The upper half of a toy dog's head closes the head and carries its ears and face. Datum is the neck axis, where it leaves the body: x forward, y to the dog's left, z up the neck. It is 102 mm long and 79 mm wide, and its edge is a curved seam through (x, z) = (-41, 53), (-7, 40), (28, 34) and (62, 45). Behind x = 32 it meets the lower shell there; in front, the jaw's rim shuts 0.3 mm below it and swings down. The lower shell has a 1 mm tongue, 1.2 mm high, and four bosses that end at z = 56, at (-21, ±23) and (7, ±28); a 2.6 mm screw rises 6.4 mm out of each. Ear hinges sit at (-13.9, ±44, 68.2), their 4.6 x 7.4 mm stems reaching 9.5 mm inward. Push rods of 4 mm pass sideways at x = -9, z = 55. A motor at (11.2, 13.6) ends at z = 71.6 and must not rise. Coloured panels lie nearly flush on the crown (x -35 to 11), the eyes (x 12 to 42) and the nose (x 49 to 61); lamps shine through the eyes, and a touch foil lies under the crown. Children pull the ears. The mould may have two side slides.

Nearly everything on this shell can be drawn along the neck; only what serves the ears can't. So it is an ABS moulding that opens along the neck, with one slide on each side. Each slide forms an ear stub, its screw hole and the push rod's 4.5 mm hole.

The wall is 2.2 mm, because the panels need recesses 0.9 mm deep and 1.3 mm must remain under them. The recess edges lean toward a point inside the head, so that they release. ABS lets the panels be cemented.

Each stub is 14 mm across, with a keyed slot for the hinge's stem. The key stops the hinge turning when an ear is pulled, and a long screw holds it.

Inside, four bosses stand on the lower shell's bosses and take its screws, and a thin post ends 0.3 mm above the motor. The eye windows are 2.5 mm larger all round than the visible eye, which leaves room for a lens flange. A 22 mm hole under the crown leaves room for the foil and its wire. The nose has a cup for a screw from inside.

CAD program (CadQuery, mm):

```python
"""Skull shell."""

import math
import cadquery as cq


class Form:
    def __init__(self, start, rows, end, base):
        self.start, self.rows, self.end, self.base = start, rows, end, base


def centred_form(rows, base):
    """A form that is symmetric about X, from rows of x, half width, height, fullness, pinch."""
    return Form((rows[0][0], 0), [(x, w, x, -w, *rest) for x, w, *rest in rows], (rows[-1][0], 0), base)


WALL = 2.0
SKIN_DRAFT = 1.5
DRAFT = 0.6
EDGE_R = 0.3  # blunts a wall's end, or the lip of a hole that leaves a steep wall
LAP = 1.2  # tongue of a lapped seam
LAP_PLAY = 0.05
INLAY_DEEP = 0.9
INLAY_GAP = 0.15
PILOT_D = 2.1
CLEAR_D = 2.9
BOSS_D = 5.2
SMALL_PILOT_D = 1.75
NECK, NECK_LEAN = (1, 116.5), 30
JOURNAL_PLAY = 0.25
PINION = (0.5, 10)  # module, count
HEAD_WHEEL = (0.5, 38)
HEAD_OUTPUT = (0.5, 46)
HEAD_MESHES = ((HEAD_OUTPUT, PINION), *[(HEAD_WHEEL, PINION)] * 3)
CASE_WALL = 1.5
MOTOR_L = 25
MOTOR_STOP = CASE_WALL + MOTOR_L + 2.3  # a post of this shell keeps the motor in its cradle


def polar(r, angle, centre=(0, 0)):
    return centre[0] + r * math.cos(math.radians(angle)), centre[1] + r * math.sin(math.radians(angle))


def train(meshes, output, *headings):
    """Centres of a gear train from its output back to its motor."""
    centres = [output]
    for ((module, wheel), (_, pinion)), heading in zip(meshes, headings):
        centres.append(polar(module * (wheel + pinion) / 2, heading, centres[-1]))
    return tuple(centres)


HEAD_SEAM = ((-41, 53), (-7, 40), (28, 34), (62, 45))
HEAD_ROWS = ((-40, 14.5, 9, 2.2, 0), (-28.5, 31.5, 31, 2.3, -0.06), (-11.5, 38.5, 46.5, 2.4, -0.08),
             (4, 40, 53.5, 2.4, -0.06), (19, 39, 51, 2.3, 0), (32.5, 37, 41, 2.3, 0.08),
             (44, 31, 33.5, 2.4, 0.04), (53.5, 25, 36.5, 2.6, 0), (61, 13, 26, 2.5, 0.03), (62, 6, 13, 2.4, 0.05))
SKULL = centred_form(HEAD_ROWS, HEAD_SEAM)
VISOR_EDGE = ((20.5, 0, 83), (18.5, 9.5, 83), (14.5, 19, 81.5), (12.5, 25.5, 77.5), (14, 30, 71), (18, 32.5, 64.5), (25, 33, 59), (33, 30.5, 57),
              (39.5, 26, 59.5), (42, 21.5, 63.5), (41.5, 16, 68), (41, 8.5, 71), (41, 0, 71.5))
CROWN_EDGE = ((11, 0, 87), (9.5, 8, 87), (5, 15, 86.5), (-3, 19.5, 84.5), (-13, 21, 81.5), (-23, 20, 74.5), (-30, 16, 68.5), (-34, 9, 64.5), (-35.5, 0, 63.5))
NOSE_EDGE = ((49.5, 0, 73.5), (49.5, 6, 73), (50, 11.5, 71.5), (52, 14.5, 69.5), (56, 14, 67), (59, 9.5, 64), (61, 0, 62.5))
EYE_EDGE = ((21, 15.5, 79.5), (19.5, 20.5, 77.5), (21, 25, 73), (24.5, 27.5, 67.5), (29.5, 27.5, 64), (35.5, 23.5, 65), (37.5, 18.5, 68), (35, 13.5, 71.5), (30, 11, 75.5), (24.5, 12, 78.5))
VISOR_APEX, CROWN_APEX, NOSE_APEX = (27, 0, 30), (-10, 0, 20), (49, 0, 52)  # the panels' edges lean toward these points
NOSE_TILT = 15
NOSE_BOSS, NOSE_FLOOR = (53, 0, 69), 1.7  # a screw from inside holds the nose
LENS_FLANGE = 1.3
HEAD_SCREWS, HEAD_MEET = ((-21, 23), (-21, -23), (7, 28), (7, -28)), 56
CRANK_X = -9
HEAD_CASE_Z = 43.1  # underside of the head gearbox's top plate
HEAD_TRAIN = train(HEAD_MESHES, (CRANK_X, 0), 60, -20, -60, -110)
ROD_Z = 55
ROD_D = 4
EAR_HINGE = (23, 182.5, 44)  # like NECK, in the body's own frame: X forward, Y up, Z to the dog's right
STUB_D, STUB_END = 14, 38.3
HINGE_STEM = (4.6, 7.4, 9.5)
NECK_SIDE = cq.Location((*NECK, 0), (0, 0, 1), -NECK_LEAN)  # Y along the neck, Z to the right
HEAD_FRAME = NECK_SIDE * cq.Location((0, 0, 0), (1, 0, 0), -90)
EAR_FRAME = cq.Location(EAR_HINGE, (0, 0, 1), -90)
STUB_FRAME = HEAD_FRAME.inverse * EAR_FRAME  # the right ear's frame in the head frame


def polynomial(points, x):
    return sum(z * math.prod((x - u) / (a - u) for u, _ in points if u != a) for a, z in points)


def rung(shape, s):
    """The row at s on a cubic B-spline guided by the control rows, which closes round both tips."""
    first, last = shape.rows[0], shape.rows[-1]
    tip = lambda at, row: (*at, *at, 0, *row[5:])
    back = lambda row: (*row[2:4], *row[:2], -row[4], *row[5:])
    rows = (back(first), tip(shape.start, first), *shape.rows, tip(shape.end, last), back(last))
    k = min(int(s), len(rows) - 4)
    t = s - k
    weights = ((1 - t) ** 3, 3 * t**3 - 6 * t * t + 4, -3 * t**3 + 3 * t * t + 3 * t + 1, t**3)
    return [sum(w * v for w, v in zip(weights, column)) / 6 for column in zip(*rows[k:k + 4])]


def spot(shape, s, t):
    """The point of a form on rung s, at the angle t from one rim (0) over the crown to the other (pi)."""
    x0, y0, x1, y1, height, full, pinch = rung(shape, s)
    size = (abs(math.cos(t)) ** full + abs(math.sin(t)) ** full) ** (-1 / full)
    up = math.sin(t) * size
    across = (math.cos(t) * size * (1 - pinch * up * up) + 1) / 2
    x = x1 + (x0 - x1) * across
    return x, y1 + (y0 - y1) * across, polynomial(shape.base, x) + height * up


def facing(shape, s, t, step=1e-3):
    along = [b - a for a, b in zip(spot(shape, s - step, t), spot(shape, s + step, t))]
    over = [b - a for a, b in zip(spot(shape, s, t - step), spot(shape, s, t + step))]
    normal = [along[i - 2] * over[i - 1] - along[i - 1] * over[i - 2] for i in range(3)]
    return [v / math.hypot(*normal) for v in normal]


def drafted_spot(shape, s, t, inset):
    """The same point, with draft, and so far under the surface."""
    sign = math.copysign(1, facing(shape, 2, math.pi / 2)[2])
    x, y, z = spot(shape, s, t)
    nx, ny, nz = (sign * v for v in facing(shape, s, t))
    sink = inset + math.tan(math.radians(SKIN_DRAFT)) * (z - polynomial(shape.base, x))
    return cq.Vector(x - nx * sink, y - ny * sink, z - nz * inset)


def net(shape, inset, steps=4, columns=29, skirt=0.6):
    """Points over the whole form and a straight skirt below its rim, laid so that no row shrinks to a tip."""
    last = len(shape.rows) + 1
    rows = []
    for i in range(last * steps + 1):
        near = min(i / steps, last - i / steps)
        fade = max(1 - near / 2, 0) ** 3
        place = (lambda s: s) if i / steps <= last / 2 else (lambda s: last - s)
        rows.append([])
        for j in range(columns):
            t = -skirt + (math.pi + 2 * skirt) * j / (columns - 1)
            a = near * math.cos(t) + 0.5 * fade * (1 - 2 * j / (columns - 1))
            b = near * math.sin(t) - 0.9 * fade
            s = math.hypot(a, b)
            if b >= 0:
                rows[-1].append(drafted_spot(shape, place(max(s, 0.01)), math.atan2(b, a), inset))
                continue
            on_rim = max(s - min(max(2 - s, 0), 1) * (s - abs(a)), 0.01)
            rim_at, above = (drafted_spot(shape, place(on_rim), turn if a >= 0 else math.pi - turn, inset) for turn in (0, 0.01))
            rows[-1].append(rim_at + (above - rim_at) * (b / on_rim / 0.01))
    return rows


def beyond(shape, lift=0.0, reach=100):
    """All that lies on the form's side of its seam, from so far above the seam."""
    xs, ys = [v for r in shape.rows for v in r[0:4:2]], [v for r in shape.rows for v in r[1:4:2]]
    x0, x1, y0, y1 = min(xs) - 24, max(xs) + 24, min(ys) - 24, max(ys) + 24
    level = lambda x: polynomial(shape.base, x) + lift
    seam = [(x, level(x)) for x in (x0 + (x1 - x0) * k / 16 for k in range(17))]
    far = level((x0 + x1) / 2) + reach
    return (
        cq.Workplane("XZ", origin=(0, y0, 0))
        .spline(seam)
        .lineTo(x1, far)
        .lineTo(x0, far)
        .close()
        .extrude(y0 - y1)
        .val()
    )


def skin(shape, inset=0.0, past=0.0):
    """The form as a solid: so far under its surface, and so far past its seam."""
    surface = cq.Face.makeSplineApprox(net(shape, inset), tol=0.01, minDeg=3, maxDeg=3)
    halves = beyond(shape, -past).split(surface).Solids()
    return min(halves, key=lambda solid: solid.Volume())


def rim(shape, inset):
    """The form's outline at its seam, so far in."""
    last = len(shape.rows) + 1
    stations = [(k + 0.5) / 3 for k in range(last * 3)]
    return offset_points([spot(shape, s, 0)[:2] for s in stations] + [spot(shape, s, math.pi)[:2] for s in reversed(stations)], -inset)


def offset_points(points, grow):
    """A closed run of points, moved outward."""
    turn = math.copysign(1, sum(a[0] * b[1] - a[1] * b[0] for a, b in zip(points, [*points[1:], points[0]])))
    moved = []
    for k, here in enumerate(points):
        before, at, after = cq.Vector(points[k - 1]), cq.Vector(here), cq.Vector(points[(k + 1) % len(points)])
        way = ((at - before).normalized() * (after - at).Length + (after - at).normalized() * (at - before).Length).normalized()
        moved.append((at.x + turn * grow * way.y, at.y - turn * grow * way.x))
    return moved


def prism(points, z0, z1):
    """A smooth closed outline, extruded along Z."""
    return cq.Workplane("XY", origin=(0, 0, z0)).spline(points, periodic=True, makeWire=True).extrude(z1 - z0).val()


def peg(at, d, tip, root, draft=DRAFT):
    """A round boss or core pin along Z: d across at its tip, and wider toward its root."""
    base, way = cq.Vector(*at, tip), cq.Vector(0, 0, root - tip)
    grow = abs(root - tip) * math.tan(math.radians(draft))
    if not draft:
        return cq.Solid.makeCylinder(d / 2, abs(root - tip), base, way)
    return cq.Solid.makeCone(d / 2, d / 2 + grow, abs(root - tip), base, way)


def pilot(at, mouth, bottom, d=PILOT_D):
    """The hole of a tapping screw."""
    deep = abs(bottom - mouth)
    return cq.Solid.makeCone(d / 2 + 0.02, d / 2 + 0.02 - deep * 0.0092, deep, cq.Vector(*at, mouth), cq.Vector(0, 0, bottom - mouth))


def block(x, y, tip, root, draft=DRAFT):
    """A rib or pocket along Z over the spans x and y at its tip, and wider toward its root."""
    grow = abs(root - tip) * math.tan(math.radians(draft))
    if not draft:
        return cq.Solid.makeBox(abs(x[1] - x[0]), abs(y[1] - y[0]), abs(root - tip), cq.Vector(min(x), min(y), min(tip, root)))
    frame = lambda z, g: cq.Wire.makePolygon(
        [cq.Vector(min(x) - g, min(y) - g, z), cq.Vector(max(x) + g, min(y) - g, z), cq.Vector(max(x) + g, max(y) + g, z), cq.Vector(min(x) - g, max(y) + g, z)],
        close=True,
    )
    return cq.Solid.makeLoft([frame(tip, 0), frame(root, grow)], True)


def span(centre, size):
    return centre - size / 2, centre + size / 2


def panel_cone(half_edge, apex, grow):
    """A panel's edge as a wall that leans toward a point inside the head, so that its recess draws from the mould."""
    path = cq.Edge.makeSpline([cq.Vector(*p) for p in (*half_edge, *((x, -y, z) for x, y, z in half_edge[-2:0:-1]))], periodic=True)
    apex, count = cq.Vector(*apex), 4 * (len(half_edge) - 1)
    points = [(path.positionAt(k / count), path.tangentAt(k / count)) for k in range(count)]
    turn = math.copysign(1, sum((p - apex).cross(way).z for p, way in points))
    rays = [p + way.cross(p - apex).normalized() * (turn * grow) - apex for p, way in points]
    top = 1.15 * max(ray.z for ray in rays)
    section = lambda z: cq.Wire.assembleEdges([cq.Edge.makeSpline([apex + ray * (z / ray.z) for ray in rays], periodic=True)])
    return cq.Solid.makeLoft([section(top / 8), section(top)], True)


def eye_prism(side, grow, deep):
    """The outline of the left (1) or right (-1) eye, drawn along the neck axis."""
    return prism(offset_points([(x, side * y) for x, y, _ in EYE_EDGE], grow), min(z for _, _, z in EYE_EDGE) - deep, 110)


def crown_window(grow):
    return peg((-10, 0), 20 + 2 * grow, 65, 100, 0)


def mirrored_pair(solid):
    return cq.Compound.makeCompound([solid, solid.mirror("XZ")])


def ear_pilot():
    return pilot((0, 0), -HINGE_STEM[2], -HINGE_STEM[2] - 8, SMALL_PILOT_D).moved(STUB_FRAME)


def rod_hole():
    return peg((0, 0), ROD_D + JOURNAL_PLAY + 0.1, 28, 70, 0).moved(cq.Location((CRANK_X, 0, ROD_Z), (1, 0, 0), 90))


def seam_prism(shape, inset, z0, z1):
    """The outline of a head shell, so far in, between two levels measured from its curved seam."""
    return prism(rim(shape, inset), 20, 70).intersect(beyond(shape, z0)).cut(beyond(shape, z1))


def nose_frame():
    """At the end of the nose's boss, with Z along it."""
    return cq.Location(NOSE_BOSS, (0, 1, 0), NOSE_TILT)


def nose_cup(d, floor, top, draft=DRAFT):
    """Drawn along the neck, with its floor square to the nose's screw."""
    above_floor = block(span(0, 20), span(0, 20), floor, 20, 0).moved(nose_frame())
    return peg((NOSE_BOSS[0] + 0.6, 0), d, NOSE_BOSS[2] - 4, top, draft).intersect(above_floor)


end, (thick, wide, long) = STUB_END - EAR_HINGE[2], HINGE_STEM
stub_core = peg((0, 0), STUB_D - 3.4, end - 4.5, end + 1).cut(block(span(0, thick + 3.2), span(0, 20), end + 1.5, end - 5))
stem_slot = block(span(0, thick + 0.06), span(0, wide + 0.06), -long, end + 1, 0)

hollow = cq.Workplane(obj=skin(SKULL, WALL + 0.2, LAP + 0.1))  # a little thicker, for the recesses
for at in HEAD_SCREWS:
    hollow = hollow.cut(peg(at, BOSS_D, HEAD_MEET, 100))
hollow = hollow.cut(nose_cup(8.6, -NOSE_FLOOR, 80))
hollow = hollow.cut(peg((HEAD_TRAIN[4][0], -HEAD_TRAIN[4][1]), 3, HEAD_CASE_Z + MOTOR_STOP, 100))

skull = (
    cq.Workplane(obj=skin(SKULL))
    .union(mirrored_pair(peg((0, 0), STUB_D, end, end - 20).moved(STUB_FRAME)))
    .cut(hollow)
    .cut(seam_prism(SKULL, WALL / 2 - LAP_PLAY, -1, LAP + 0.15))
)
under_panels = skin(SKULL, INLAY_DEEP, LAP)
for edge, apex in ((VISOR_EDGE, VISOR_APEX), (CROWN_EDGE, CROWN_APEX), (NOSE_EDGE, NOSE_APEX)):
    skull = skull.cut(panel_cone(edge, apex, INLAY_GAP).cut(under_panels))
for side in (1, -1):
    skull = skull.cut(eye_prism(side, LENS_FLANGE + 1.2, 16))

# the visor's recess is the one face with just the two eyes in it
visor_floor = skull.faces().filter(lambda face: len(face.innerWires()) == 2).val()
skull = skull.newObject([edge for wire in visor_floor.innerWires() for edge in wire.Edges()]).fillet(EDGE_R)

skull = skull.cut(crown_window(1)).cut(nose_cup(6, 0, 80)).cut(peg((NOSE_BOSS[0] - 0.2, 0), CLEAR_D, 60, 75, 0))
for cut in (stub_core.moved(STUB_FRAME), stem_slot.moved(STUB_FRAME), ear_pilot(), rod_hole()):
    skull = skull.cut(mirrored_pair(cut))
for at in HEAD_SCREWS:
    skull = skull.cut(pilot(at, HEAD_MEET, HEAD_MEET + 10))

result = skull
```
